An electrician matches a transformer to its site by choosing one of seven taps on each coil. The taps sit on the coil's outermost input layer, which is the part wanted here.

Heights (z) are from the coil's mid-height, y from its axis to the rear, x to the right.

- The three layers inside it have 96 turns, at 4 V a turn. The taps must give 504 to 432 V in 12 V steps.
- Current: 87 A continuous, which is the coil's full 37.5 kVA on the 432 V tap, at 2 A/mm² or less; 1.9 kA for two seconds in a short circuit.
- It lies on paper measuring 174.6 x 286.6 mm outside, with 42.3 mm corners, and is fed from its lower end at z = -198.
- Seven aluminium tabs have feet 40 mm long and 4 mm thick. They join its front face at y = -148, at z = 168 and every 36 mm below, by turns at x = +25 and -25.
- Yearly need: 6,000. Service temperature: up to 190 °C.

The highest tap needs 504 / 4 = 126 turns. The inner layers give 96, so this one has 30. A 12 V step is three turns, and with tabs 36 mm apart the pitch is 12 mm.

It is wound from paper-covered aluminium strip, to which the aluminium tabs can be welded directly. The bare strip is 11.5 x 4.2 mm and carries 87 / 48 = 1.8 A/mm². With its covering it fills the 4.7 mm between the paper and the tabs' roots.

Thirty turns of a helix take 31 pitches, or 372 mm, so the layer ends at z = 174. The top tab then sits on the last turn, at z = 168.

The covering falls away by 0.6 mm over the outer 2.5 mm of each edge. That leaves a flat 7 mm high on each turn, enough for a 4 mm foot. The turns are drawn as closed rings; half of the first and of the last ring is tapered filler.

CAD program (CadQuery, mm):

```python
"""HV winding D. The outer layer, which carries the taps."""

import math

import cadquery as cq

LEG_W, STACK = 90, 116  # the section of legs and yokes
LV_BUILD = 10
LAYER_TURNS = (32, 32, 32, 30)  # HV, with a duct after the second layer
TURN_PITCH, LAYER_T, PAPER_T = 12, 4.7, 0.4  # the covered strip as wound, and the layer insulation
TURN_EDGE, TURN_GROOVE = 2.5, 0.6  # the covering falls away to each edge of the strip
LEG_LINER_T, FORMER_T, BARRIER_T = 2, 2, 2  # insulation from leg to LV, and from LV to HV
COIL_PLAY = 1  # a side, so that a coil drops over its lined leg
DUCT = 10
WEDGE_T = 6
LAYER_PITCHES = [turns + 1 for turns in LAYER_TURNS]  # a helix takes one pitch more than its turns
WINDING_H = LAYER_PITCHES[0] * TURN_PITCH
TURN_ZS = [(turn + 0.5) * TURN_PITCH - WINDING_H / 2 for turn in range(LAYER_PITCHES[0])]
FORMER_IN = cq.Vector(LEG_W / 2 + LEG_LINER_T + COIL_PLAY, STACK / 2 + WEDGE_T)
FORMER_OUT = FORMER_IN + cq.Vector(FORMER_T, FORMER_T)
LV_IN = FORMER_OUT + cq.Vector(0, DUCT)
BUILD_INS = [LV_IN, LV_IN + cq.Vector(LV_BUILD, LV_BUILD + DUCT)]
BUILD_OUTS = [inner + cq.Vector(LV_BUILD, LV_BUILD) for inner in BUILD_INS]
LV_OUT = BUILD_OUTS[-1]
BARRIER_IN = LV_OUT + cq.Vector(0, DUCT)
HV_IN = BARRIER_IN + cq.Vector(BARRIER_T, BARRIER_T)
LAYER_INS = [
    HV_IN + cq.Vector(1, 1) * (layer * (LAYER_T + PAPER_T)) + cq.Vector(0, DUCT * (layer // 2))
    for layer in range(len(LAYER_TURNS))
]
LAYER_OUTS = [inner + cq.Vector(LAYER_T, LAYER_T) for inner in LAYER_INS]
HV_OUT = LAYER_OUTS[-1]


def oval(half):
    """One surface of a coil: flat over the leg's width, with round corners."""
    return cq.Sketch().rect(2 * half.x, 2 * half.y).vertices().fillet(half.x - LEG_W / 2)


def outer_turn():
    # a closed ring for a turn of the helix
    flat = TURN_PITCH / 2 - TURN_EDGE
    edge = (
        cq.Workplane("XY", origin=(0, 0, flat))
        .placeSketch(oval(HV_OUT))
        .extrude(TURN_EDGE, taper=math.degrees(math.atan2(TURN_GROOVE, TURN_EDGE)))
    )
    bore = cq.Workplane("XY").placeSketch(oval(LAYER_INS[-1])).extrude(TURN_PITCH, both=True)
    return (
        cq.Workplane("XY")
        .placeSketch(oval(HV_OUT))
        .extrude(flat, both=True)
        .union(edge)
        .union(edge.mirror("XY"))
        .cut(bore)
    )


turn = outer_turn()
winding = turn.translate((0, 0, TURN_ZS[0]))
for z in TURN_ZS[1 : LAYER_PITCHES[-1]]:  # the first and the last ring are half tapered filler
    winding = winding.union(turn.translate((0, 0, z)))

result = winding
```
